- The last gear of a 500 kg rope hoist; it turns the drum's shaft.
- Datum: shaft axis and the near face of the 6205 bearing beside the wheel; distances run away from the bearing.
- Pinion: module 1.5, 12 teeth, shift +0.4, 60 mm from the axis, full teeth from 0.5 to 35 mm. Ratio 68:12.
- Shaft: 25.008 mm, with two opposite keys, 8 x 7 x 28 mm, standing 3 mm proud. A circlip on it holds the hub at 30 mm; the bearing's inner ring, 33.6 mm across, stops it at 0.
- The bearing's own retaining ring lies from 0 to 2.2 mm, with lugs reaching in to 41.6 mm diameter. It stands still.
- Room: 109 mm diameter, from −1 mm to another gear's hub at 35.5 mm. The bearing's seat stands into it as a fixed collar, 52 to 61 mm in diameter, up to 4.5 mm.
- Torque: 198 N m at the rated load, 310 N m at the motor's peak; 40 rpm, in grease.
- 30,000 a year.

The wheel has to pass 310 N m in a room 36.5 mm wide. At the 51 mm pitch radius that is 310 / 0.051 = 6.1 kN on the teeth, so the rim takes nearly all the width: 34 mm of face. The 68 teeth have a shift of −0.4, which keeps the 60 mm centre distance with the pinion's +0.4.

The blank is forged from 20MnCr5 with an 8 mm web between hub and rim, so little metal is left to turn away. It is then turned, hobbed, broached and case-hardened.

The hub is 30 mm long and starts 4.5 mm inside the rim's face, so the shaft's circlip lies within the wheel's width.

Two keyways share the torque with a tight bore. The keys alone would see 310 / 0.0125 / (2 × 20 × 3) = 207 MPa; a single key would see 413.

At the bearing the hub has a forged 5 mm bevel. It passes the fixed ring's lugs with about 2.7 mm of radius to spare; with draft alone, only some 0.2 mm would be left.

The part in CadQuery (millimetres):

```python
"""Output wheel; origin on the shaft's axis, in the rim's face away from the bearing. Z and the stations (_X) run toward the bearing, whose near face lies at Z = 34.5."""

from math import acos, atan2, cos, degrees, hypot, pi, radians, sin, tan
import cadquery as cq

FORGE_DRAFT = 7
OUTPUT_WHEEL = (1.5, 68, -0.4)
PRESSURE_ANGLE, BACKLASH = 20, 0.12
B6205 = (25, 52, 15)
WHEEL_KEY = (8, 7, 28, 4)
HUB_KEYWAY_R = 0.5
WHEEL_KEY_TURNS = (0, 180)  # two keys and a tight seat share the drum's torque
OUTPUT_RIM_X, OUTPUT_FACE, OUTPUT_X, OUTPUT_BEARING_X = 286.5, 34, 291, 321  # the rim overhangs the hub and its circlip
OUTPUT_BLANK = {"gear": OUTPUT_WHEEL, "face": OUTPUT_FACE, "web": 8, "rim_r": 41.5, "hub_r": 22, "hub": (OUTPUT_X - OUTPUT_RIM_X, OUTPUT_BEARING_X - OUTPUT_RIM_X),
                "bore": B6205[0], "key": WHEEL_KEY, "key_turns": WHEEL_KEY_TURNS, "bevel": 5}  # the forged bevel keeps the hub off the lugs of the DIN 472 ring


def polar(radius, angle):
    return radius * cos(radians(angle)), radius * sin(radians(angle))


def drafted(depth, angle):
    return depth * tan(radians(angle))


def tip_radius(gear):
    module, teeth, shift = gear
    return module * (teeth / 2 + 1 + shift)


def tooth_outline(gear, backlash=0):
    """Involute teeth with the root fillet of an ISO 53 hob, the first on +X."""
    module, teeth, shift = gear
    pressure, pitch, nose = radians(PRESSURE_ANGLE), module * teeth / 2, 0.38 * module
    base, tip, dedendum = pitch * cos(pressure), tip_radius(gear), 1.25 * module
    sunk = dedendum - shift * module - nose
    aside = pi * module / 4 + backlash / 2 - dedendum * tan(pressure) - nose * (1 - sin(pressure)) / cos(pressure)

    def on_fillet(normal):
        across, out = sunk / tan(normal) + nose * cos(normal), pitch - sunk - nose * sin(normal)
        return hypot(across, out), 180 / teeth - degrees(atan2(across, out) - (sunk / tan(normal) - aside) / pitch)

    def on_involute(radius):
        roll = acos(base / radius)
        return radius, degrees((module * (pi / 2 + 2 * shift * tan(pressure)) - backlash) / (2 * pitch) + tan(pressure) - pressure - tan(roll) + roll)

    root = [on_fillet(radians(normal)) for normal in (PRESSURE_ANGLE, 28, 42, 65)]
    flank = [root[0], *[on_involute(root[0][0] + share * (tip - root[0][0])) for share in (0.15, 0.4, 0.7, 1)]]
    gap = [*root, (pitch - sunk - nose, 180 / teeth), *[(radius, 360 / teeth - angle) for radius, angle in root[::-1]]]
    profile = cq.Workplane("XY")
    for centre in (360 * k / teeth for k in range(teeth)):
        profile = (
            profile.spline([polar(radius, centre - angle) for radius, angle in flank])
            .threePointArc(polar(tip, centre), polar(tip, centre + flank[-1][1]))
            .spline([polar(radius, centre + angle) for radius, angle in flank[::-1]])
            .spline([polar(radius, centre + angle) for radius, angle in gap])
        )
    return profile.close()


def keyway_reach(key, d):
    _, height, _, depth = key
    return d / 2 + height - depth + 0.3


def keyway(key, d, start, end, turn=0):
    return (
        cq.Workplane("XY", origin=(0, 0, start))
        .box(keyway_reach(key, d), key[0], end - start, centered=(False, True, False))
        .edges("|Z")
        .fillet(HUB_KEYWAY_R)
        .rotate((0, 0, 0), (0, 0, 1), turn)
    )


blank = OUTPUT_BLANK

rim = blank["rim_r"] + 2
face, bevel, bore_r = blank["face"], blank["bevel"], blank["bore"] / 2
hub_start, hub_end = blank["hub"]
web_start, web_end = (face - blank["web"]) / 2, (face + blank["web"]) / 2
bevel_start = hub_end - bevel
edge_start = blank["hub_r"] - drafted(web_start - hub_start, FORGE_DRAFT)
edge_end = blank["hub_r"] - drafted(bevel_start - web_end, FORGE_DRAFT)
rim_edge = blank["rim_r"] + drafted(web_start, FORGE_DRAFT)

# The forged hollows on both sides of the wheel, from hub to rim
body = (
    cq.Workplane("XZ")
    .polyline([
        (edge_start, hub_start),
        (blank["hub_r"], web_start),
        (blank["rim_r"], web_start),
        (rim_edge, 0),
        (rim, 0),
        (rim, face),
        (rim_edge, face),
        (blank["rim_r"], web_end),
        (blank["hub_r"], web_end),
        (edge_end, bevel_start),
        (edge_end - bevel, hub_end),
        (bore_r + 0.7, hub_end),
        (bore_r, hub_end - 0.7),
        (bore_r, hub_start + 0.7),
        (bore_r + 0.7, hub_start),
    ])
    .close()
    .revolve(360, (0, 0, 0), (0, 1, 0))
)
body = (
    body.edges("%CIRCLE")
    .filter(lambda e: any(abs(e.Center().z - z) < 0.01 for z in (web_start, web_end, bevel_start)))
    .fillet(3)
)

for turn in blank["key_turns"]:
    body = body.cut(keyway(blank["key"], blank["bore"], *blank["hub"], turn))

teeth = tooth_outline(blank["gear"], BACKLASH).moveTo(0, 0).circle(rim).extrude(face)

result = body.union(teeth)
```
